This shell closes the top of an eight-armed aircraft's body. Heights run up from its joint with the lower shell, and radii from the centre. The lower shell's outline has stubs at 22.5° and every 45° onward, with round hollows at radius 155 mm between them. At radius 270 mm each stub meets a removable arm, 47 mm wide at the joint and 20 mm high, with 14 mm corners.

A Ø272 mm lid sits in the top. The ring that carries it is bonded beneath the shell, with its upper face at 23.4 mm. Eight lock posts with Ø10 mm shanks pass through at radius 247 mm. A bulkhead bonded in each stub brings up to 103 N of vertical arm load, shared with the lower shell. It works outdoors, in sun and dust; 60 are needed a year.

A wide, thin cover with bonded parts inside suits ABS sheet, thermoformed over a raised tool. The tool touches the inside, so the faces that take the ring and bulkheads are the accurate ones. At 60 a year, one forming tool is affordable.

The wall is 1.5 mm. Side walls lean 3° so that the shell lifts off, and 14 mm outer corners continue the arms' shape. The crown is flat at 25 mm out to radius 160 mm, then falls smoothly to the arms' 20 mm by radius 228 mm.

A router trims the edge and cuts the openings after forming. The lid's opening is 272.6 mm, a gap of 0.3 mm all round, and leaves about 4 mm of flat rim at the hollows. The post holes are 10.2 mm, with room for adhesive. The stubs end 0.5 mm short of the arms. Paint protects the ABS from sunlight.

The part in build123d (millimetres):

```python
"""Hub upper."""

import functools
import math
from build123d import *

ARMS = 8
SECTOR = 360 / ARMS
ARM_ANGLES = [SECTOR / 2 + SECTOR * k for k in range(ARMS)]
SEAM_R = 270  # the arms come off here
BOND = 0.1  # glue line
HUB_TOP, HUB_BOTTOM = 25, -51
TOP_FLAT_R, TOP_FOOT_R = 160, 228  # the crown falls to the arms between these
BOTTOM_FLAT_R, BOTTOM_BLEND = 142, 30
CROTCH_R = 155  # the hollow between two arms
ROOT_W, ROOT_TOP, ROOT_BOTTOM, EDGE_R = 47, 20, -37, 14
STUB_TAPER, DRAFT = 2.5, 3
SHELL = 1.5
SEAM_GAP = 0.5
RIM_GAP = 0.05
LID_D = 272
LID_GAP = 0.3
BELLY_SLOPE = (ROOT_BOTTOM - HUB_BOTTOM) / (SEAM_R - BOTTOM_FLAT_R - BOTTOM_BLEND / 2)
LOCK_X = -23
LOCK_POST = (10, 3.5)
CUT = Mode.SUBTRACT


def tan(angle):
    return math.tan(math.radians(angle))


def polar(r, angle):
    return r * math.cos(math.radians(angle)), r * math.sin(math.radians(angle))


def star(inset, reach):
    """Plan of the hub at the parting: eight tapered stubs with round hollows between them."""
    taper = math.radians(STUB_TAPER)
    lean = math.sin(math.radians(SECTOR / 2) + taper)
    hollow = (CROTCH_R * lean - ROOT_W / 2 * math.cos(taper) - SEAM_R * math.sin(taper)) / (1 - lean)
    touch = Vector(*polar(CROTCH_R + hollow, SECTOR / 2)) - Vector(math.sin(taper), math.cos(taper)) * (hollow + inset)
    tip = Vector(reach, touch.Y - (reach - touch.X) * math.tan(taper))
    with BuildSketch() as sketch:
        with BuildLine():
            for angle in ARM_ANGLES:
                left = [p.rotate(Axis.Z, angle) for p in (tip, touch)]
                right = [Vector(p.X, -p.Y).rotate(Axis.Z, angle) for p in (touch, tip)]
                Polyline(*right, *left)
                ThreePointArc(left[1], polar(CROTCH_R - inset, angle + SECTOR / 2), right[0].rotate(Axis.Z, SECTOR))
        make_face()
    return sketch.sketch


def crown(side, inset, skirt):
    """Half section of the hub's top (side 1) or belly (side -1)."""
    rim = 2 * SEAM_R - CROTCH_R
    flat, root = (z - side * inset for z in ((HUB_TOP, ROOT_TOP) if side > 0 else (HUB_BOTTOM, ROOT_BOTTOM)))
    with BuildSketch(Plane.XZ) as sketch:
        with BuildLine():
            if side > 0:
                middle = ((TOP_FLAT_R + TOP_FOOT_R) / 2, (flat + root) / 2)
                start, end = (TOP_FLAT_R, flat), (rim, root)
                TangentArc(start, middle, tangent=(1, 0))
                TangentArc((TOP_FOOT_R, root), middle, tangent=(-1, 0))
                Line((TOP_FOOT_R, root), end)
            else:
                leg = BOTTOM_BLEND / 2 / math.hypot(1, BELLY_SLOPE)
                middle = (BOTTOM_FLAT_R + BOTTOM_BLEND / 2 + leg, flat + BELLY_SLOPE * leg)
                start, end = (BOTTOM_FLAT_R, flat), (rim, root + BELLY_SLOPE * (rim - SEAM_R))
                TangentArc(start, middle, tangent=(1, 0))
                Line(middle, end)
            Polyline(end, (rim, -side * (skirt + 1)), (0, -side * (skirt + 1)), (0, flat), start)
        make_face()
    return sketch.sketch


@functools.cache
def hub_body(side, inset=0, skirt=0, reach=SEAM_R + 14):
    """The solid above or below the parting; inset gives the room inside, skirt carries its walls on past the parting."""
    with BuildPart() as part:
        plan = Pos(0, 0, -side * skirt) * star(inset - skirt * tan(DRAFT), reach)
        extrude(plan, amount=HUB_TOP - HUB_BOTTOM, dir=(0, 0, side), taper=DRAFT)
        revolve(crown(side, inset, skirt), Axis.Z, mode=Mode.INTERSECT)
        walls = [f for f in part.faces() if abs(f.normal_at().Z) < 0.1 and math.hypot(f.center().X, f.center().Y) < SEAM_R]
        fillet([e for f in walls for e in f.edges() if min(v.Z * side for v in e.vertices()) > 5], EDGE_R - inset)
    return part.part


def hub_shell(side):
    with BuildPart() as part:
        add(hub_body(side))
        add(hub_body(side, SHELL), mode=CUT)
        with BuildSketch(Plane.XY.offset(side * RIM_GAP)):
            RegularPolygon(SEAM_R - SEAM_GAP, ARMS, major_radius=False)
        extrude(amount=side * (HUB_TOP - HUB_BOTTOM), mode=Mode.INTERSECT)
    return part.part


LOCK_HOLES = [(polar(SEAM_R + LOCK_X, a), LOCK_POST[0] + 2 * BOND) for a in ARM_ANGLES]


def discs(holes):
    """Sketch of holes, each (place, diameter)."""
    with BuildSketch() as sketch:
        for place, d in holes:
            with Locations(place):
                Circle(d / 2)
    return sketch.sketch


with BuildPart() as part:
    add(hub_shell(1))
    extrude(discs([((0, 0), LID_D + 2 * LID_GAP), *LOCK_HOLES]), amount=2 * HUB_TOP, mode=CUT)

result = part.part
```
